Right-hand spray tank of a tracked orchard sprayer, 200 a year. Datum: middle of the tray's floor; x rearward, z up.
- 150 litres of crop chemicals in water. At most 2.5 litres may stay behind.
- Stands in a tray, 1,464 x 258 mm inside, open at the outlet. The moving track passes 52 mm below the tray's floor at the outlet, and closer further forward.
- Two 32 mm lashing straps go over it at x ±425.
- Lid: square thread of 168 mm major diameter, 6 mm pitch and 3 mm groove, on a 163 mm bore. Its centre is 24 mm inboard. A filler basket, 119 mm across with a 128 mm rim, hangs in the mouth.
- Ports for weld-on bosses with a 36 mm spigot: drain on the rear end, z 42; outlet on the inboard side, x 553, z 5.
- Sun, jolts and brushing branches.

At 200 a year a hollow body this large has to come from a cheap mould, so it is rotomoulded. HDPE resists the chemicals and takes the spin-welded bosses. The wall is 8 mm.

The body is 1,446 x 254 x 462 mm and leaves 2 mm at each side of the tray and 9 mm at each end. Its outer top edge is rounded to 100 mm, so branches slide off and the straps lie smoothly.

A flat floor would leave liquid below the outlet. I drop a sump 100 mm long and 33 mm deep at the outlet, through the tray's opening. It stays about 19 mm above the track.

The neck is 161 mm across and 52 mm high, with a 120 mm mouth that carries the basket's rim. The tank reaches its 150 litres only with the liquid standing in this neck. One turn of thread is moulded on it, with 0.6 mm of play at its crest because moulded sizes vary.

CAD program (build123d, mm):

```python
"""Right tank."""

from functools import cache
from build123d import *

SIDES = (-1, 1)
REAR = (1, 0, 0)
RIGHT = (0, 1, 0)
DOWN = (0, 0, -1)
UP = (0, 0, 1)
CUT = Mode.SUBTRACT
TANK_X = -115
TANK_L = 1446
TANK_W = 254
TANK_H = 462
TANK_WALL = 8
SHOULDER_R, TANK_CORNER, TANK_END_R = 100, 15, 14
TRAY_T = 3
TRAY_Z = 455
TANK_Z = TRAY_Z + TRAY_T
NECK_D, NECK_H, NECK_Y, NECK_R, MOUTH_D = 161, 52, 24, 12, 120
NECK_PITCH = 6
THREAD_D = 168
THREAD_W = 3
THREAD_PLAY = 0.6
LID_GAP = 4
PORT_Z = 500
PORT_D = 36
PORT_FLANGE = (46, 3)
OUTLET_X = 438
SUMP_L = 100
SUMP_Y = 5
SUMP_DEEP = 33
SUMP_R = 18
BLEND_R = 6
OUTLET_Z = TANK_Z - SUMP_DEEP + TANK_CORNER + PORT_FLANGE[0] / 2


def at(point, axis=UP, across=None):
    """The place whose z runs along axis; x runs across, by default along the machine."""
    axis = Vector(axis).normalized()
    across = Vector(across or (RIGHT if abs(axis.X) > 0.7 else REAR))
    return Location(Plane(point, x_dir=across - axis * across.dot(axis), z_dir=axis))


def block(xs, ys, zs, radius=0, mode=Mode.ADD):
    with BuildPart(mode=Mode.PRIVATE) as lump:
        with Locations(tuple(sum(span) / 2 for span in (xs, ys, zs))):
            Box(*(abs(b - a) for a, b in (xs, ys, zs)))
        if radius:
            fillet(lump.edges(), radius)
    add(lump.part, mode=mode)


def rod(diameter, start, axis, length, mode=Mode.ADD):
    with Locations(at(start, axis)):
        Cylinder(diameter / 2, length, align=(Align.CENTER, Align.CENTER, Align.MIN), mode=mode)


def outline(points, plane=Plane.XY):
    """A sketch through points (x, y) or (x, y, corner radius)."""
    corners = [p[:2] for p in points]
    if sum(a[0] * b[1] - a[1] * b[0] for a, b in zip(corners, corners[1:] + corners[:1])) < 0:
        corners.reverse()
    with BuildSketch(plane) as shape:
        Polygon(*corners, align=None)
        for x, y, radius in (p for p in points if len(p) == 3):
            fillet(shape.vertices().sort_by_distance((x, y, 0))[0], radius)
    return shape.sketch


def tank_body(inset=0):
    """The tank's outside, or with inset its inside. The rounded shoulder looks to -y, the sump's outlet to +y."""
    half, top, corner = TANK_W / 2 - inset, TANK_H - inset, TANK_CORNER - inset
    with BuildPart() as body:
        extrude(outline([(-half, inset, corner), (TANK_W, inset), (TANK_W, top), (-half, top, SHOULDER_R - inset)], Plane.YZ), TANK_L / 2 - inset, both=True)
        block([OUTLET_X - TANK_X + s * (SUMP_L / 2 - inset) for s in SIDES], (SUMP_Y + inset, half + 50), (inset - SUMP_DEEP, 50), SUMP_R - inset)
        fillet(body.edges(Select.NEW), BLEND_R + inset)
        split(bisect_by=Plane.XZ.offset(-half))
        fillet([e for e in body.faces().sort_by(Axis.Y)[-1].edges() if abs(e.center().X) < TANK_L / 2 - TANK_END_R], corner)
        fillet([e for face in body.faces().filter_by(Axis.X) for e in face.edges()], TANK_END_R - inset)
        rod(NECK_D - 2 * inset, (0, NECK_Y, TANK_H - 40), UP, 40 + NECK_H - inset)
        fillet(body.edges(Select.NEW), BLEND_R + inset)
        fillet(body.faces().sort_by(Axis.Z)[-1].edges(), NECK_R - inset)
    return body.part


TANK_PORTS = [((TANK_L / 2, 0, PORT_Z - TANK_Z), REAR), ((OUTLET_X - TANK_X, TANK_W / 2, OUTLET_Z - TANK_Z), RIGHT)]  # drain; outlet


def thread_turn(z, play=0):
    """One turn of the lid's square thread, rising from z; with play, the rib that runs in it."""
    with BuildPart() as turn:
        with BuildLine() as path:
            Helix(NECK_PITCH, NECK_PITCH, NECK_D / 2, (0, 0, z))
        root, crest, half = NECK_D / 2 - 1, THREAD_D / 2 - play, (THREAD_W - play) / 2
        sweep(outline([(root, z - half), (crest, z - half), (crest, z + half), (root, z + half)], Plane.XZ), path.wire(), is_frenet=True)
    return turn.part


def neck_thread(y):
    return Pos(0, y, TANK_H + NECK_H + LID_GAP) * Rot(0, 0, 90) * thread_turn(-3.75 * NECK_PITCH, THREAD_PLAY)


@cache
def tank_shell():
    """Holds 150 litres, of which the pump draws all but 2."""
    with BuildPart() as shell:
        add(tank_body())
        add(tank_body(TANK_WALL), mode=CUT)
        rod(MOUTH_D, (0, NECK_Y, TANK_H + NECK_H), DOWN, 2 * TANK_WALL, CUT)
        for point, way in TANK_PORTS:
            rod(PORT_D, point, -Vector(way), 2 * TANK_WALL, CUT)
    return shell.part


with BuildPart() as tank:
    mirror(tank_shell(), Plane.XZ)
    add(neck_thread(-NECK_Y))

result = tank.part
```
